Renters swap a robot's gripper often, so this part stays on the tool flange and the gripper's tubular post slips over it. The flange, to ISO 9409-1-40-4-M6, has a 25 mm recess 5 mm deep, four M6 threads on a 40 mm circle at 45°, and a 6 mm pin on that circle at 0°, standing 6 mm out. The post is a tube of 90 mm outside and 64 mm inside diameter whose end sits 10 mm above the flange. It has four radial holes for countersunk M8 x 25 screws, 12 mm above its end, at 0, 90, 180 and 270°, and a 4 mm pin hole in its end on a 77 mm circle at 45°. The wrist can tilt the joint with 300 N m and twist it with 98 N m. Each gram comes off the payload. 400 a year.

Mass and well-used threads point to 7075: about 0.36 kg, where steel would be 1 kg. The part is turned from bar, counterbored on the mill, cross drilled in a jig and anodised.

A 4 mm pilot centres it in the flange's recess, and a slip hole on the 6 mm pin sets its angle. The post sits on a 90 mm shoulder, 10 mm up, and is guided by a 64 mm spigot over the next 24 mm. A 4 mm pin in the shoulder lets the gripper go on in one position only.

The radial M8 threads lie 22 mm above the flange, in line with the post's countersinks, so each head seats all round.

The M6 screws stand in deep counterbores that leave a 10 mm floor, so M6 x 20 screws reach 10 mm into the flange. Under 300 N m the most loaded one is pulled with about 4.1 kN. They sit at 45°, between the radial threads.

The part in CadQuery (millimetres):

```python
"""Tool adapter."""

import math
import cadquery as cq

PITCH = {3: 0.5, 4: 0.7, 5: 0.8, 6: 1, 8: 1.25, 10: 1.5, 12: 1.75, 16: 2, 20: 2.5, 24: 3}
TAP_DRILL = {3: 2.5, 4: 3.3, 5: 4.2, 6: 5, 8: 6.8, 10: 8.5, 12: 10.2, 16: 14, 20: 17.5, 24: 21}
CLEAR = {3: 3.4, 4: 4.5, 5: 5.5, 6: 6.6, 8: 9, 10: 11, 12: 13.5, 16: 18}
COUNTERBORE = {4.3: 6.5, 4.5: 8, 5.5: 10, 6.6: 11, 8: 14, 9: 17}  # by hole
SMALL_DOWEL = (4, 10)
DOWEL_SLIP = 0.05
RUN_OUT = 3  # pitches drilled beyond a thread
DRILL_POINT = 140
SLIP = 0.04  # off the diameter of a spigot
LEAD = 0.5  # chamfer on turned edges
TOOL_PCD = 40
TOOL_RECESS = (25, 5)
TOOL_DOWEL = (6, 7)
TOOL_POST_D = 90
TOOL_POST_BORE = 64
ADAPTER_T, ADAPTER_H = 10, 34  # the adapter stays on the flange, and the whole gripper lifts off its spigot
COUPLING_SCREW, COUPLING_Z = (8, 25), 22  # with the post on the adapter's shoulder, each countersink is in line with its thread and its head seats all round


def point_length(d):
    return d / 2 / math.tan(math.radians(DRILL_POINT / 2))


def cutter(d, depth, drill_d, drill_depth):
    """A blind hole down from the origin, with the pilot drill's end beyond its full diameter."""
    return (
        cq.Workplane("XZ")
        .polyline([
            (0, 0),
            (0, -drill_depth - point_length(drill_d)),
            (drill_d / 2, -drill_depth),
            (drill_d / 2, -depth),
            (d / 2, -depth),
            (d / 2, 0),
        ])
        .close()
        .revolve(360, (0, 0, 0), (0, 1, 0))
    )


def reamed(d, depth):
    return cutter(d, depth, d - 0.2, depth + 0.5)


def tapped(d, depth):
    return cutter(d, depth, TAP_DRILL[d], depth + RUN_OUT * PITCH[d])


pilot, r, spigot = (TOOL_RECESS[0] - SLIP) / 2, TOOL_POST_D / 2, (TOOL_POST_BORE - SLIP) / 2

# turned body
adapter = (
    cq.Workplane("XZ")
    .polyline([
        (0, -4),
        (pilot - LEAD, -4),
        (pilot, -4 + LEAD),
        (pilot, 0),
        (r - 3, 0),
        (r, 3),
        (r, ADAPTER_T - LEAD),
        (r - LEAD, ADAPTER_T),
        (spigot, ADAPTER_T),
        (spigot, ADAPTER_H - LEAD),
        (spigot - LEAD, ADAPTER_H),
        (0, ADAPTER_H),
    ])
    .close()
    .revolve(360, (0, 0, 0), (0, 1, 0))
)

# bolts to the tool flange
adapter = (
    adapter.faces(">Z")
    .workplane(origin=(0, 0, ADAPTER_H))
    .polarArray(TOOL_PCD / 2, 45, 360, 4)
    .cboreHole(CLEAR[6], COUNTERBORE[CLEAR[6]], ADAPTER_H - ADAPTER_T)
)

# clocking dowel hole, from below
clock = reamed(TOOL_DOWEL[0] + DOWEL_SLIP, TOOL_DOWEL[1])
adapter = adapter.cut(clock.rotate((0, 0, 0), (1, 0, 0), 180).translate((TOOL_PCD / 2, 0, 0)))

# dowel hole in the shoulder
dowel = reamed(SMALL_DOWEL[0], SMALL_DOWEL[1] / 2 + 0.5)
adapter = adapter.cut(dowel.translate((77 / 2, 0, ADAPTER_T)).rotate((0, 0, 0), (0, 0, 1), 45))

# coupling threads round the spigot
thread = (
    tapped(COUPLING_SCREW[0], 14)
    .rotate((0, 0, 0), (0, 1, 0), 90)
    .translate((TOOL_POST_BORE / 2, 0, COUPLING_Z))
)
for turn in range(0, 360, 90):
    adapter = adapter.cut(thread.rotate((0, 0, 0), (0, 0, 1), turn))

result = adapter
```
